The height of a suction post in a floor scrubber decides how hard a foam seal is squeezed. Welded and moulded parts scatter, so the fitter must be able to correct that height.

- The post's foot is flat over 28 × 70 mm. Two M5 screws hold it to a steel floor, 44 mm apart along the long side, 12 mm in from the foot's outer edge.
- The usual gap between foot and floor is 2 mm.
- It must be adjustable up or down in steps of 1 mm, against a seal squeeze of 3 mm.
- The setting must not creep under the screws.
- Damp surroundings.
- Parts for the usual gap: 2,000 a year in all.

Steps of 1 mm call for loose plates of that thickness. Two make the usual gap, and the fitter takes one out or adds one. A single 2 mm plate could only correct by its whole thickness.

Each is laser-cut from 1 mm stainless 304. Metal doesn't creep under the screws as plastic would, and needs no coating, which would add to the thickness.

The plate covers the foot's whole flat, 28 × 70 mm, so the post stands without rocking. Two 5.5 mm holes keep it in place on the M5 screws. They are closed holes, so the screws have to come out for a change; that is acceptable for a setting made once. Tumbling takes off the burrs, which would otherwise hold the plates apart.

The model, in build123d:

```python
"""Post shim. It is drawn at its place in the scrubber's x and y, with the foot's outer edge at x = -212; z = 0 is its underside."""

from math import cos, radians, sin
from build123d import *

CLEAR = {3: 3.4, 4: 4.5, 5: 5.5, 6: 6.6, 8: 9}
SUCTION_AT = (-90, 125)
POST_X = -180
POST_SCREWS = [(-200, 103), (-200, 147)]
SHIM_T = 1


def frame(origin, z=(0, 0, 1), x=None):
    """A plane from its origin and normal; its x runs along the product's x where it can."""
    return Plane(origin=origin, z_dir=z, x_dir=x or ((0, 1, 0) if abs(Vector(z).normalized().X) > 0.5 else (1, 0, 0)))


def level(z, xy=(0, 0), turn=0):
    return frame((*xy, z), x=(cos(radians(turn)), sin(radians(turn)), 0))


def pad(w, h, r, xy=(0, 0), plane=Plane.XY):
    """The sketch of a rectangle with round corners."""
    with BuildSketch(plane) as sketch:
        with Locations(xy):
            RectangleRounded(w, h, r) if 2 * r < min(w, h) else SlotOverall(max(w, h), min(w, h), rotation=90 * (h > w))
    return sketch.sketch


def discs(d, points=((0, 0),), plane=Plane.XY):
    with BuildSketch(plane) as sketch:
        with Locations(*points):
            Circle(d / 2)
    return sketch.sketch


def holes(d, points=((0, 0),), plane=Plane.XY, deep=10.0, above=1.0):
    """Holes that go into a plane."""
    extrude(discs(d, points, plane.offset(above)), deep + above, dir=-plane.z_dir, mode=Mode.SUBTRACT)


def slab(w, h, r, z0, z1, xy=(0, 0), plane=Plane.XY, mode=Mode.ADD):
    extrude(pad(w, h, r, xy, plane.offset(z0)), z1 - z0, dir=plane.z_dir, mode=mode)


with BuildPart() as shim:
    slab(28, 70, 3, 0, SHIM_T, (POST_X - 18, SUCTION_AT[1]))
    holes(CLEAR[5], POST_SCREWS, level(SHIM_T))

result = shim.part
```
